Two arms on a rocking shaft open and close a switch by pushing its crossbar. Design the arm.

Datum: the shaft's axis, with the switch open; +x closes.
- Shaft: 20 mm, permanently joined to the arm. It rocks 20° in all, with dead centre halfway.
- Crossbar: slides 25 mm along x, on the line y = −145.
- To open, push a 28 mm washer whose face is at x = 24 (49 when closed).
- To close, push an 8 mm pin centred at x = 70 (95 when closed).
- Sideways, the pin reaches 15.5 mm from the washer's axis. A nut and an eye fill the first 7.5 mm.

An over-centre spring drives the shaft, so in neither direction may the arm start pushing before dead centre. With a contact stuck, the operator can put 613 N on one arm. 800 arms a year.

Free travel settles the outline. The arm's end swings about 51 mm but the crossbar moves 25, so the arm has to idle for half of each stroke.

On the opening side a rounded nose of 7 mm radius, centred at (31, −149), just touches the washer's face when open. On the closing side a straight back lies 26 mm short of the pin. At dead centre the back is still 1.6 mm from it, and on the return the nose meets the washer at about dead centre.

The arm is laser cut from 4 mm S235, which welds readily to the shaft, and zinc plated afterwards. Its 20.2 mm hole sits in a boss of 14.5 mm radius. The blade tapers from about 26 mm wide near the shaft to 18 mm, following the bending moment. At the boss's edge 613 N gives about 613 × 132 / (4 × 25.6² / 6) = 185 MPa, under the steel's 235.

The part in build123d (millimetres):

```python
"""Bail arm. At OFF. Its nose opens the switch by the crossbar's washer, its straight back closes it by the eye pin.
Between the two it runs free until the toggle is past dead centre.."""

from build123d import *

PIN = 8
POLE_X = 322
POLE_Y = 205
GAP = 12.5
WIPE = 12.5
STROKE = GAP + WIPE
CARRIER_X = (-29, 30)
CROSSBAR_X = POLE_X + CARRIER_X[0]
EYE_X = 342
PAD_T = 3
BAIL = Vector(272, 350)
SWING = 10
SHAFT_D = 20
BAIL_T = 4

pad, ends = CROSSBAR_X + PAD_T - BAIL.X, (Vector(EYE_X + STROKE, POLE_Y) - BAIL).rotate(Axis.Z, -SWING)
back = [Vector(ends.X - PIN / 2, ends.Y + y).rotate(Axis.Z, -SWING) for y in (-6, 22)]
with BuildPart() as p:
    with BuildSketch() as s:
        Polygon((-12, -6), (pad + 9, -108), (pad + 2, -172), *back, (pad + 28, -108), (12, 6))
        fillet(s.vertices(), 2)
        Circle(14.5)
        with Locations((pad + 7, -149)):
            Circle(7)
    extrude(amount=BAIL_T)
    Hole(SHAFT_D / 2 + 0.1)

result = p.part
```
